- Separates an aluminium lead bar from the next turn of a foil winding in an oil-filled transformer.
- The bar is 50.8 x 7.94 mm with edges of R3. One broad face is welded to its own foil end and must stay bare; the winding presses on the other face and wraps round the edges.
- The winding is 480 high over its paper; the foil in it is 460.
- About 8 V between turns, but the foil is wound tight and must not cut through at the bar's edges.
- Hot mineral oil, dried under vacuum first.
- Every tenth of a millimetre makes the whole coil thicker.
- 2400 a year.

Eight volts need almost no insulation, so the thickness is a matter of wear. Pressboard of 0.5 mm survives the winding tension, soaks up oil and adds little to the coil.

A flat strip would leave the bar's edges exposed, just where the foil bends round them. The pad is therefore a shallow channel, 50.8 wide inside, that follows the R3 edges. Its legs are 4.4 deep: 3 for the radius and 1.4 of straight side to grip the bar. They end 3.5 short of the welded face, which stays free.

It runs the full 480 of the winding and so stands 10 past the foil at each end.

The blank is cut on a steel-rule die, which leaves no charred edge to foul the oil. The legs are then formed hot over a length of the real bar.

The model, in build123d:

```python
"""Bar pad. Covers the face of a bar that the winding presses on, x = 0, and both its edges."""

from build123d import *

COIL_H, END_RING_H = 500, 10
WOUND_H = COIL_H - 2 * END_RING_H
COIL_BAR_W, BAR_EDGE_R, BAR_PAD_T, BAR_PAD_LEG = 50.8, 3, 0.5, 4.4  # round-edged busbar, and the pressboard between it and the next turn


def outline(plane, corners):
    """A closed sketch through corners: (u, v), rounded (u, v, radius) or bevelled (u, v, size, chamfer)."""
    with BuildSketch(plane) as sketch:
        with BuildLine():
            Polyline(*[c[:2] for c in corners], close=True)
        make_face()
        for u, v, size, *bevelled in (c for c in corners if len(c) > 2):
            (chamfer if bevelled else fillet)(sketch.vertices().sort_by_distance((u, v, 0))[0], size)
    return sketch.sketch


def bent(plane, middle, thickness, radius):
    """The section of a sheet whose middle line turns through right angles."""
    points = [Vector(*p) for p in middle]
    ways = [(b - a).normalized() for a, b in zip(points, points[1:])]
    lefts = [Vector(-w.Y, w.X) * thickness / 2 for w in ways]
    sides = []
    for s in (1, -1):
        side = [tuple(points[0] + lefts[0] * s)[:2]]
        for k in range(1, len(ways)):
            corner = points[k] + (lefts[k - 1] + lefts[k]) * s
            inside = ways[k - 1].cross(ways[k]).Z * s > 0
            side.append((corner.X, corner.Y, radius if inside else radius + thickness))
        sides.append([*side, tuple(points[-1] + lefts[-1] * s)[:2]])
    return outline(plane, sides[0] + sides[1][::-1])


m, side = BAR_PAD_T / 2, (COIL_BAR_W + BAR_PAD_T) / 2
with BuildPart() as part:
    extrude(bent(Plane.XY, [(-BAR_PAD_LEG, -side), (m, -side), (m, side), (-BAR_PAD_LEG, side)], BAR_PAD_T, BAR_EDGE_R), WOUND_H, dir=(0, 0, 1))

result = part.part
```
